- Outer layer of a track's drive wheel; two of them hold a toothed centre disc, 16 mm thick, between them.
- The rubber track has an inner band 38 mm wide that runs on the whole wheel at a radius of 82 mm.
- Bronze sleeve in the middle: 15.9 mm outside, pressed in. The wheel turns on it at about 150 rpm.
- A chain sprocket is bolted through all layers with four M5 on a 43 mm circle, and these bolts also centre it. It brings 12 N m at most.
- The centre disc has five more M5 holes on a 132 mm circle, one of them in line with one of the four. Midway between these five it has teardrop windows right through, rounded to 3.2 mm about a radius of 32 mm and to 16.5 mm about a radius of 57 mm; the plates' windows must line up with them.
- The robot weighs 30 kg loaded and must be kept light. Mud, grit and water get in.
- Quantity: 400 a year, with no money for moulds.

Without a mould the wheel has to come from sheet. This layer is black HDPE, which does not rust and is light, milled from one side in one set-up. The track's 38 mm band less the 16 mm centre leaves 11 mm for each plate.

Torque is no problem for the plastic. At 12 N m each of the four hub bolts carries 12 / 0.0215 / 4 = 140 N, or 2.5 MPa if a single plate took it all.

The bore is 15.8 mm, 0.1 mm tight on the sleeve, with a small lead-in. All nine bolt holes are 5.1 mm, so the M5 bolts also line up layers and sprocket.

Five teardrop windows save weight and let mud out. They end 8.5 mm inside the rim and leave about 34 mm of plastic between them, where the outer bolts sit. A 1 mm chamfer breaks the edges of rim and windows on the outer face.

The part in CadQuery (millimetres):

```python
"""Drive plate."""

from math import acos, cos, degrees, radians, sin
import cadquery as cq

FITTED_HOLE = 5.1  # the M5 bolts of the wheels also centre their layers and sprockets
LEAD_IN = 0.4
WHEEL_R = 82
PLATE_T = 11
PLATE_EDGE = 1
DRIVE_BORE = 15.8
SPOKES, RIM_BOLT_R, HUB_BOLTS, HUB_BOLT_R = 5, 66, 4, 21.5
WINDOW_OUT, WINDOW_OUT_R, WINDOW_IN, WINDOW_IN_R = 57, 16.5, 32, 3.2


def polar(r, angle):
    return r * cos(radians(angle)), r * sin(radians(angle))


def tapered(x0, r0, x1, r1):
    """Two circles on the X axis and the tangents between them."""
    lean = degrees(acos((r0 - r1) / (x1 - x0)))
    (a, b), (c, d) = polar(r0, lean), polar(r1, lean)
    return (
        cq.Workplane("XY")
        .moveTo(x0 + a, b)
        .lineTo(x1 + c, d)
        .threePointArc((x1 + r1, 0), (x1 + c, -d))
        .lineTo(x0 + a, -b)
        .threePointArc((x0 - r0, 0), (x0 + a, b))
        .close()
    )


def rims(part, radius):
    """The circular edges of that radius."""
    return part.edges("%CIRCLE").filter(lambda e: abs(e.radius() - radius) < 1e-3)


RIM_HOLES = [polar(RIM_BOLT_R, 360 / SPOKES * k) for k in range(SPOKES)]
HUB_HOLES = [polar(HUB_BOLT_R, 360 / HUB_BOLTS * k) for k in range(HUB_BOLTS)]

bore = DRIVE_BORE

plate = cq.Workplane("XY").circle(WHEEL_R).extrude(PLATE_T)
window = tapered(WINDOW_IN, WINDOW_IN_R, WINDOW_OUT, WINDOW_OUT_R).extrude(PLATE_T)
for k in range(SPOKES):
    plate = plate.cut(window.rotate((0, 0, 0), (0, 0, 1), (180 + 360 * k) / SPOKES))

plate = plate.faces(">Z").edges().chamfer(PLATE_EDGE)
plate = plate.faces(">Z").workplane(origin=(0, 0, PLATE_T)).hole(bore)
plate = rims(plate, bore / 2).edges(">Z").chamfer(LEAD_IN)
plate = (
    plate.faces(">Z")
    .workplane(origin=(0, 0, PLATE_T))
    .pushPoints(RIM_HOLES + HUB_HOLES)
    .hole(FITTED_HOLE)
)

result = plate
```
